Two copper bars, each 22 mm wide and 5 mm thick, carry a drone's battery current one above the other: 420 A in hover and 1,100 A for seconds, at 44 V. They need insulating supports at two places along their length. I'd like one part, stacked, to do every level.

Heights count from the aluminium deck: the plus bar lies from 11 to 16 mm, the minus bar from 27 to 32. The cover's roof is at 48.3 mm, and between the screw holes it is only 30 mm wide. At each support the deck has two 4.5 mm holes, 21 mm either side of the bars' middle. The cover leaves a gap 16.6 mm wide along the bars, and 70 mm are free across them. The bars run warm and the airframe shakes. 300 a year if three make a stack.

The bars repeat every 16 mm, so a block 16 mm high with a groove in its top works at each level. The groove is 5 mm deep, flush with the bar, and 22.4 mm wide. The next block closes it from above. Three blocks make 48 mm and fit under the cover; the top one serves as the lid, and its own groove stays empty.

Under each bar 11 mm of plastic remain, to the deck or to the other bar. Two 4.5 mm holes, 42 mm apart, take long M4 screws through the whole stack, with their heads beside the cover's roof. They pass more than 7 mm outside the groove, so the steel stays clear of the copper.

Acetal insulates, takes up little water and mills cleanly. The block is 16 mm wide, to suit the cover's gap, and 56 mm long, which leaves almost 5 mm beyond each screw hole. It is milled on both sides.

The part in FreeCAD (millimetres):

```python
"""Busbar block."""

import FreeCAD as App
import Part
from FreeCAD import Vector

CLEAR = {3: 3.4, 4: 4.5, 5: 5.5, 6: 6.6}
BUS_T = 5
BUS_W = 22
BUS_R = 2
BLOCK_T = 16
BLOCK_L = 56
BLOCK_H = 16
BLOCK_BOLTS = 42
SOCKET_PLAY = 0.2


def make_busbar_block():
    block = Part.makeBox(BLOCK_T, BLOCK_L, BLOCK_H, Vector(-BLOCK_T / 2, -BLOCK_L / 2, 0))
    corners = [
        e
        for e in block.Edges
        if abs(e.Vertexes[0].X - e.Vertexes[1].X) < 1e-6
        and abs(e.Vertexes[0].Y - e.Vertexes[1].Y) < 1e-6
    ]
    block = block.makeFillet(BUS_R, corners)
    holes = [
        Part.makeCylinder(CLEAR[4] / 2, BLOCK_H + 2, Vector(0, y, -1))
        for y in (-BLOCK_BOLTS / 2, BLOCK_BOLTS / 2)
    ]
    socket_w = BUS_W + 2 * SOCKET_PLAY
    socket = Part.makeBox(
        BLOCK_T + 2, socket_w, BUS_T + 1, Vector(-BLOCK_T / 2 - 1, -socket_w / 2, BLOCK_H - BUS_T)
    )
    return block.cut(holes + [socket])


result = make_busbar_block()
Part.show(result)
```
